A table leg stands outside its frame, and this part is the lower half of the flat hollow arm between them. Take the middle of the leg's inner face as datum, with x outward along the table and y away from its centreline. The leg is a hollow blade 185 mm wide, running at 45° between +x and +y, and 25 mm thick towards −x and +y. Its inner face is open for the top 21 mm, and inside it is 23.8 mm deep. Four M8 screws on a 90 × 60 mm pattern, centred at y = −170 mm, go up into the frame with 14.8 mm washers. A 4 mm plate closes the arm 21 mm above its underside. The foot pushes up with as much as 1,250 N. Knees pass below, and it must not rust. Quantity: 1,200 a year.

Only 21 mm of depth is available, so the arm becomes a closed box: this part is a tray, and the 4 mm plate is its lid. The tray is 131 mm wide, which is the blade's 185 mm seen at 45°, so its sides run straight into the blade's edges. It reaches to y = −225 mm, 25 mm past the last screws.

The joint with the blade works hardest. The floor therefore runs on through the blade's open mouth to the far skin, and braces the knee on both faces. One side wall is longer than the other to meet the slanting blade.

It is 2 mm stainless 316, laser-cut, with three walls folded up at a 2 mm inside radius, then TIG-welded and polished. Four 18 mm holes in the floor let screws, washers and key through to the lid.

The model, in CadQuery:

```python
"""Crank left."""

from math import cos, radians, sin
import cadquery as cq

BLADE_W, BLADE_T, SKEW = 185, 25, 45
LEG_Y = 365
SKIN, CRANK_T = 1.2, 2  # sheet of the hollow blade and of its crank
CRANK_BEND = 2 * CRANK_T
HEAD_Y, HEAD_L, HEAD_T, BOLTS = 195, 110, 4, (90, 60)  # the head plate's seat, thickness and screw pitches
CRANK_W = BLADE_W * cos(radians(SKEW))
CRANK_L = LEG_Y - HEAD_Y + HEAD_L / 2
ACCESS = 18


def fold(plane, centre, quadrant, t, length):
    """A right-angle bend in sheet t thick, with an inside radius of t."""
    (x, y), (qx, qy) = centre, quadrant
    d = cos(radians(45))
    return (
        plane.moveTo(x + qx * t, y)
        .lineTo(x + qx * 2 * t, y)
        .threePointArc((x + qx * 2 * t * d, y + qy * 2 * t * d), (x, y + qy * 2 * t))
        .lineTo(x, y + qy * t)
        .threePointArc((x + qx * t * d, y + qy * t * d), (x + qx * t, y))
        .close()
        .extrude(length)
    )


BOLT_GRID = [(x * BOLTS[0] / 2, y * BOLTS[1] / 2) for x in (1, -1) for y in (1, -1)]


def on_blade(along, across):
    """From the blade's width and thickness to the crank's x and y."""
    a = radians(SKEW)
    return along * cos(a) - across * sin(a), along * sin(a) + across * cos(a)


HEAD_HOLES = [(x, HEAD_Y - LEG_Y + y) for x, y in BOLT_GRID]
FLOOR_X, FLOOR_END = CRANK_W / 2 - CRANK_BEND, -CRANK_L + CRANK_BEND
WALL_ENDS = {1: CRANK_W / 2 - CRANK_T, -1: -CRANK_W / 2}
WALL_H = BLADE_T - HEAD_T - CRANK_BEND
TONGUE = (FLOOR_X + WALL_ENDS[1]) * cos(radians(SKEW))  # the floor runs on through the blade and braces the knee
TONGUE_HEEL = FLOOR_X / cos(radians(SKEW))

crank = (
    cq.Workplane("XY")
    .polyline([
        (-FLOOR_X, FLOOR_END),
        (FLOOR_X, FLOOR_END),
        (FLOOR_X, WALL_ENDS[1]),
        on_blade(TONGUE, BLADE_T - SKIN),
        on_blade(-TONGUE_HEEL, BLADE_T - SKIN),
        on_blade(-TONGUE_HEEL, 0),
    ])
    .close()
    .pushPoints(HEAD_HOLES)
    .circle(ACCESS / 2)
    .extrude(CRANK_T)
)

for side, end in WALL_ENDS.items():
    bend = fold(
        cq.Workplane("XZ").workplane(offset=-end),
        (side * FLOOR_X, CRANK_BEND), (side, -1), CRANK_T, end - FLOOR_END,
    )
    wall = cq.Workplane("XY", origin=(side * (CRANK_W - CRANK_T) / 2, FLOOR_END, CRANK_BEND)).box(
        CRANK_T, end - FLOOR_END, WALL_H, centered=(True, False, False)
    )
    crank = crank.union(bend).union(wall)

end_bend = fold(
    cq.Workplane("YZ").workplane(offset=-FLOOR_X),
    (FLOOR_END, CRANK_BEND), (-1, -1), CRANK_T, 2 * FLOOR_X,
)
end_wall = cq.Workplane("XY", origin=(0, -CRANK_L + CRANK_T / 2, CRANK_BEND)).box(
    2 * FLOOR_X, CRANK_T, WALL_H, centered=(True, True, False)
)
crank = crank.union(end_bend).union(end_wall)

result = crank
```
